A lopper's jaws close on a rubber buffer that stands on the edge of one jaw, and this bracket keeps the buffer there. Use that edge as y = 0 and the jaw's upper face as z = 0.

A 4 mm rivet holds the bracket to the upper face, 8 mm in from the edge; the face is flat for 23 mm. The buffer stack reaches 12.6 mm out from the edge and has a 19 mm steel washer at each end, slotted to suit the bracket. The other jaw's upper face lies at z = −5.5 and passes under the stack's outer end as the rubber is squeezed; keep at least 1 mm clear of it. The stack should sit as nearly in line with that jaw as this allows. The closing blow goes from washer to jaw edge, so the bracket only holds the slightly squeezed rubber. Rain and sap; 60,000 a year.

Only a light pull acts here, so 2 mm DC01 strip is enough. It is stamped and cranked in one progressive die, then zinc plated.

A flat strip would hold the washers too high to meet the whole thickness of the other jaw. A 4 mm crank at 45° lowers the stem until its underside is at z = −4, which leaves 1.5 mm above the passing jaw. The bends have a 2 mm inside radius, equal to the strip's thickness.

The outer end is a T, 12.5 mm wide on a 9.5 mm stem, which stops the washer without a second fastener. The stack is threaded on from the other end, before riveting. That end is a round tab 17 mm long. Beside its 4.1 mm rivet hole 2.7 mm of metal remains each side, more than the strip's thickness, so the punch does not tear it.

CAD program (CadQuery, mm):

```python
"""Bumper post."""

import math
import cadquery as cq

POST_T, POST_W, POST_TAB, POST_HEAD_W, POST_HEAD_L = 2, 9.5, 17, 12.5, 2
CRANK, CRANK_AT, CRANK_ANGLE, CRANK_R = 4, 1.5, 45, 2  # sets the bumper in line with the jaws, its post clear of the blade
RIVET_HOLE = 4.1
RIVET_AT = 8
BUMPER_H = 12
DISC_PROUD = 0.3
STEM_L = BUMPER_H + 2 * DISC_PROUD


def post_outline(stem):
    """Corners of the bumper post: a tab, a stem of the given length and its head."""
    half = [(POST_W / 2, POST_TAB), (POST_W / 2, -stem), (POST_HEAD_W / 2, -stem), (POST_HEAD_W / 2, -stem - POST_HEAD_L)]
    return [(-x, y) for x, y in half] + half[::-1]


foot = CRANK_AT + CRANK / math.tan(math.radians(CRANK_ANGLE))
shift = POST_T / 2 * math.tan(math.radians(CRANK_ANGLE / 2))  # of the bend corners on either face of the strip
end = -STEM_L - POST_HEAD_L - 1

# corners of the bends (y, z), on the upper and the lower face
top_bend, top_foot = (-CRANK_AT - shift, POST_T), (-foot - shift, POST_T - CRANK)
low_bend, low_foot = (-CRANK_AT + shift, 0), (-foot + shift, -CRANK)

# the cranked strip, seen from the side
strip = (
    cq.Workplane("YZ")
    .polyline([(POST_TAB + 1, POST_T), top_bend, top_foot, (end, POST_T - CRANK),
               (end, -CRANK), low_foot, low_bend, (POST_TAB + 1, 0)])
    .close()
    .extrude(POST_HEAD_W, both=True)
)
for (y, z), radius in [(top_bend, CRANK_R + POST_T), (low_bend, CRANK_R),
                       (top_foot, CRANK_R), (low_foot, CRANK_R + POST_T)]:
    strip = strip.edges("|X").edges(cq.selectors.NearestToPointSelector((0, y, z))).fillet(radius)

# the outline, seen from above
blank = (
    cq.Workplane("XY")
    .polyline(post_outline(STEM_L))
    .close()
    .extrude(CRANK + POST_T, both=True)
    .edges("|Z").edges(">>Y[1]").fillet(0.4)
    .edges("|Z").edges("<Y").fillet(1)
    .edges("|Z").edges(">Y").fillet(POST_W / 2 - 0.1)
)

rivet_hole = (
    cq.Workplane("XY")
    .center(0, RIVET_AT)
    .circle(RIVET_HOLE / 2)
    .extrude(CRANK + POST_T, both=True)
)

result = strip.intersect(blank).cut(rivet_hole)
```
